- This piece covers the back of a finger over its middle joint, in a glove that air actuators curl and straighten.
- Datum: the middle of the hand-side actuator foot, on the cloth's outer face, with y toward the fingertip.
- A second foot is centred 43 mm on, measured along the cloth. Each is sewn through in two rows, 4.5 mm before and behind its middle.
- Resting shape: flat for 9.5 mm, a 32° bend over 21 mm, then flat.
- Hand-side neighbour, measured along the cloth: about 34 mm wide on the middle finger and 35 mm on the ring finger, where it dips into the clefts; about 53 mm on the index finger, where it runs on down the thumb side. Its edge passes through the datum, out of square to the finger and further forward on the +x side: by 2.4° on the middle finger, 3.6° on the ring finger and 1.9° on the index finger.
- Tip-side neighbour: 25 mm wide, meeting under the second foot.
- The finger's joint lies 9.25 mm below the outer face and closes another 48°.
- Actuator push between the feet: up to 15 N.
- 60,000 a year.

When the finger closes by 48°, cloth 8.5 mm above the joint has to grow by 0.84 x 8.5 = 7 mm. Only the 34 mm between the inner rows of thread can give, so the strain is about 21%. That calls for a stretch cloth, and I use neoprene 1.5 mm thick.

Both ends finish under the middle of a foot. The foot then bridges each butt seam, with one row of its thread in either panel, and the 15 N doesn't hang on the seam alone.

The outline tapers from 29.5 mm at the root to 25 mm, so its tip end matches the panel it meets. The hand-side panel is wider than the root: on the middle and ring fingers it runs on 2 to 3 mm past each corner, into the clefts, and on the index finger about 23 mm past one corner, down the thumb side. One pattern serves all three long fingers. Its root edge is cut at the middle finger's 2.4°, so on the other two the cloth has to be eased into the seam, by up to about 0.3 mm at the corners. It is cut on a steel-rule die without seam allowances and steamed to the 32° resting bend.

The model, in FreeCAD:

```python
"""Finger back. From the root of the finger over its next joint. The three long fingers share one pattern, which narrows to the tip back's width. The origin lies on the centre line of the bellows, the air actuator, 9 mm above the brief's datum."""

import math
import FreeCAD as App
import Part
from FreeCAD import Vector

MOUTH_L = 2.2
SHOULDER_T = 0.8  # of the fitting, between the mouth and the bracket
STUB = MOUTH_L + SHOULDER_T
SPANS = {  # length of the folds along the centre line, bend
    "knuckle": (31, 18),
    "middle": (26, 32),
}
BRACKET_L = 19
FOOT = 9  # from the bellows' centre line down to the fabric
NEEDLE_Y = 9
YAW, PITCH, ROLL = 2, 17, 4  # of the middle finger's base bracket
TWIST = -19  # over the knuckle
CLOTH = 1.5
FINGER_W, FINGER_ROOT_W = 25, 30

X, Y, Z = Vector(1, 0, 0), Vector(0, 1, 0), Vector(0, 0, 1)
HALF = App.Placement(Vector(0, BRACKET_L / 2, 0), App.Rotation())


def bend_radius(span):
    return SPANS[span][0] / math.radians(SPANS[span][1])


def along(span, part=1.0):
    """From a bellows' root to a place on its centre line."""
    centre = Vector(0, 0, -bend_radius(span))
    return App.Placement(Vector(), App.Rotation(X, -SPANS[span][1] * part), centre)


def spine(span, before, after, down):
    """The line that runs over a joint, so far under the bellows' centre line."""
    under = Vector(0, 0, -down)
    end = HALF * along(span)
    points = [
        Vector(0, -before, -down),
        HALF.multVec(under),
        (HALF * along(span, 0.5)).multVec(under),
        end.multVec(under),
        end.multVec(Vector(0, after, -down)),
    ]
    edges = [
        Part.LineSegment(points[0], points[1]).toShape(),
        Part.Arc(points[1], points[2], points[3]).toShape(),
        Part.LineSegment(points[3], points[4]).toShape(),
    ]
    return edges, points[0], points[4]


span = "middle"
after = STUB + BRACKET_L / 2  # from the end of the bend to the next seam
width = FINGER_ROOT_W + 2

# The cloth's section along the finger
outer, outer_start, outer_end = spine(span, BRACKET_L, after, FOOT)
inner, inner_start, inner_end = spine(span, BRACKET_L, after, FOOT + CLOTH)
edges = outer + inner + [Part.makeLine(outer_start, inner_start), Part.makeLine(outer_end, inner_end)]
section = Part.Face(Part.Wire(Part.sortEdges(edges)[0]))
section.translate(Vector(-width / 2, 0, 0))
back = section.extrude(Vector(width, 0, 0))

# Narrow it from the root to the next seam; the outline runs on past the end
root = Vector(FINGER_ROOT_W / 2, -NEEDLE_Y / 2, 0)
tip = Vector(FINGER_W / 2, outer_end.y, 0)
tip = root + (tip - root) * 1.1
outline = Part.makePolygon([root, tip, Vector(-tip.x, tip.y, 0), Vector(-root.x, root.y, 0), root])
back = back.common(Part.Face(outline).extrude(Vector(0, 0, -SPANS[span][0] * 2)))

# The back starts between its foot's sewing holes, square to the hand's y axis
bracket = (
    App.Rotation(Z, YAW)
    * App.Rotation(X, PITCH)
    * App.Rotation(Y, ROLL + TWIST)
    * App.Rotation(X, -SPANS["knuckle"][1])
)
ahead = Part.makeBox(100, 100, 100, Vector(-50, 0, -50))
ahead.Placement = App.Placement(Vector(0, 0, -FOOT), bracket.inverted()) * ahead.Placement

result = back.common(ahead)
Part.show(result)
```
